- The bar by which people lift one side of a 92 kg cleaning robot.
- It spans two brackets. Their facing sides are 388 mm apart, each with a round socket 20.1 mm wide and 12 mm deep.
- Its axis lies 46 mm from the track's side plate, which leaves room for fingers.
- Worst lift: 480 N upward, possibly all at the middle.
- Wet gloves, knocks, sun and rain.
- 200 a year.

The sockets set a 20 mm round, 388 + 2 × 12 = 412 mm long. What remains to choose is metal and wall.

Taken as simply supported, 480 N at the middle gives 480 × 388 / 4 = 46.6 N m. A 2 mm wall has a section modulus of 464 mm³ and bears 100 MPa. A 1 mm wall would bear 172 MPa, about the least yield that 6063-T6 guarantees, so 2 mm it is.

Stock tube sawn square needs no further shaping, since the sockets take both ends and hide the cuts. Black anodising protects the surface that hands and roofs rub. The bar is glued into its brackets and needs no holes, which would weaken it.

The part in CadQuery (millimetres):

```python
"""Side grip."""

import cadquery as cq

GRIP_X = 205
GRIP_D = 20
GRIP_WALL = 2
GRIP_BRACKET = (22, 28)
GRIP_SOCKET = 12
GRIP_L = 2 * GRIP_X - GRIP_BRACKET[0] + 2 * GRIP_SOCKET


def tube(d, wall, length):
    return cq.Workplane("XY").circle(d / 2).circle(d / 2 - wall).extrude(length)


def make_side_grip():
    return tube(GRIP_D, GRIP_WALL, GRIP_L)


result = make_side_grip()
```
